The painted front of a hospital robot has a large recessed opening. This part frames the lower end of it, and must look like one surface with the skin around it.

Datum: the outer face of the skin; u runs from the middle, v up the face, depth inward.

- The skin is 4 mm ABS. Its cut-out is 422 mm wide, starts at v = 145 and has bottom corners of radius 66.
- Above v = 285 side frames carry on. Their visible edge is at u = 205; from there a 45 degree bevel, 16 x 16 mm, its front crease rounded to 10, leads to a straight return that ends 37 mm deep. They reach out to u = 225 behind the skin.
- A scanner's slot runs out sideways through both returns, from v = 223 to 253 and as far as u = 211.
- Sensor frames behind the skin reach up to v = 136.5.
- Wiped daily and knocked by shoes.
- 20 a year, without a mould.

To vanish into the skin, the part has to bond, fill and paint like it, so it is ABS too. A block is sawn and then routed from the front only, since every face can be reached from there.

It is a U, 450 mm wide, 147 high and 37 deep. A raised land fills the skin's cut-out flush, 6 mm wide round the visible edge. Behind the skin the block laps 14 mm at the sides for the bond. Below it laps only 7 mm, to v = 138, because the sensor frames end at 136.5.

The bevel, its 10 mm crease and the straight return continue the side frames' section. They run round bottom corners of radius 60, which keeps the land even against the skin's 66.

The slot's two notches go through the full depth, with 9 mm corners that a router bit can cut. Outside them 14 mm of block remains, so the U stays in one piece.

The model, in build123d:

```python
"""Sill."""

from build123d import *

SKIN = 4  # ABS sheet of all covers
OPENING_W, OPENING_V, OPENING_R = 410, 151, 60
BEVEL, BLEND_R = 16, 10
LAND = 6  # of jambs and sill, flush with the shell
JAMB_DEPTH = 37
JAMB_LAP, SILL_LAP = 20, 13  # from the visible edge outward, at the sides and below; what goes beyond the land is bonded behind the skin
JAMB_V = (285, 928)
SILL_NOTCH_V, SILL_NOTCH_R = (223, 253), 9  # at both ends of the scanner slot
SIDES = (-1, 1)  # the robot's right, its left
FAR = 2000


def span(x0, x1, y0, y1, r=0):
    """A rectangle between its edges."""
    with BuildSketch() as sketch:
        with Locations(((x0 + x1) / 2, (y0 + y1) / 2)):
            RectangleRounded(abs(x1 - x0), abs(y1 - y0), r) if r else Rectangle(abs(x1 - x0), abs(y1 - y0))
    return sketch.sketch


def front_opening(inset=0):
    return span(inset - OPENING_W / 2, OPENING_W / 2 - inset, OPENING_V + inset, FAR, OPENING_R - inset)


SILL_BLANK = (-OPENING_W / 2 - JAMB_LAP, OPENING_W / 2 + JAMB_LAP, OPENING_V - SILL_LAP, JAMB_V[0])


def sill_notches():
    with BuildSketch() as notches:
        add([span(s * (OPENING_W / 2 - 2 * BEVEL), s * (OPENING_W / 2 + LAND), *SILL_NOTCH_V, SILL_NOTCH_R) for s in SIDES])
    return notches.sketch


with BuildPart() as sill:
    extrude(Plane.XY.offset(-SKIN) * span(*SILL_BLANK), SKIN - JAMB_DEPTH)
    extrude(front_opening(-LAND) & span(*SILL_BLANK), -SKIN)
    extrude(front_opening(), BEVEL, dir=(0, 0, -1), taper=45, mode=Mode.SUBTRACT)
    extrude(front_opening(BEVEL), -JAMB_DEPTH, mode=Mode.SUBTRACT)
    crease = front_opening().wire()
    fillet([e for e in sill.edges().group_by(Axis.Z)[-1] if crease.distance_to(e @ 0.5) < 0.01], BLEND_R)
    extrude(sill_notches(), -JAMB_DEPTH, mode=Mode.SUBTRACT)

result = sill.part
```
